- Carries one side of a robot's cabinet on two pillars of its base. The left side is the mirror image of the right.
- x from the centre plane, y from the axle, front negative; right side given.
- Uprights above, 20 mm square, M5 screws from below: (173, −110) and (173, 165).
- Pillars below: (173, −20) and (173, 123), shoulder 19 mm, with a 13 mm tapered spigot 4.2 mm high and an M8 thread.
- A floor sheet lies flat on top, edge at x 188; nothing may stand up into it.
- A 15 mm cover tower passes at (170, −80), and a 30 mm cable grommet at (170, 90).
- Each front upright presses down with up to 150 N, each rear one with 100 N.
- Press brake limit: 3.2 mm sheet.
- 3,000 a year.

The front upright stands 90 mm ahead of its pillar, so bending there decides the thickness: 150 × 90 = 13,500 N mm. A flat steel bar, 56 × 4.76 mm less a 14 mm hole, has 42 × 4.76² / 6 = 159 mm³, which gives 85 MPa against 235 at yield. It is too thick for the press brake and needs no fold.

Laser cutting makes the outline and all holes at once, and zinc plating finishes it. Being flat, the same piece turned over serves the left side.

The 14 mm holes drop over the spigots, which stay 0.56 mm below the rail's top. The rail then rests on the pillars' shoulders. A 17 mm hole clears the cover tower. The grommet's slot runs out through the edge and leaves 25 mm of width, where the stress is about 67 MPa.

The model, in CadQuery:

```python
"""Deck rail. Carries the right uprights to the neck supports; turned over, the left ones."""

import cadquery as cq

WELL_D = 15  # sunk seat of an M4 screw
CLEAR = {3: 3.4, 4: 4.5, 5: 5.5, 6: 6.6, 8: 9}
SILL_SCREWS = [(170, -80)]
SPIGOT_HOLE = 14
SUPPORTS = [(173, y) for y in (-20, 123)]
GROMMET_D = 30
UPRIGHT_X = 173
UPRIGHT_YS = (-110, 165)
UPRIGHTS = [(UPRIGHT_X, y) for y in UPRIGHT_YS]
TRUNK_WAY = (170, 90)
RAIL_X, RAIL_W, RAIL_END, RAIL_T = 157, 56, 11, 4.76

front, rear = UPRIGHT_YS
rail = (
    cq.Workplane("XY")
    .center(RAIL_X, (front + rear) / 2)
    .rect(RAIL_W, rear - front + 2 * RAIL_END)
    .extrude(RAIL_T)
    .edges("|Z")
    .fillet(5)
    .copyWorkplane(cq.Workplane("XY"))
    .pushPoints(UPRIGHTS)
    .circle(CLEAR[5] / 2)
    .cutThruAll()
    .pushPoints(SUPPORTS)
    .circle(SPIGOT_HOLE / 2)
    .cutThruAll()
    .pushPoints(SILL_SCREWS)
    .circle((WELL_D + 2) / 2)
    .cutThruAll()
    .pushPoints([(TRUNK_WAY[0] + 10, TRUNK_WAY[1])])
    .slot2D(GROMMET_D + 22, GROMMET_D + 2)
    .cutThruAll()
)

result = rail
```
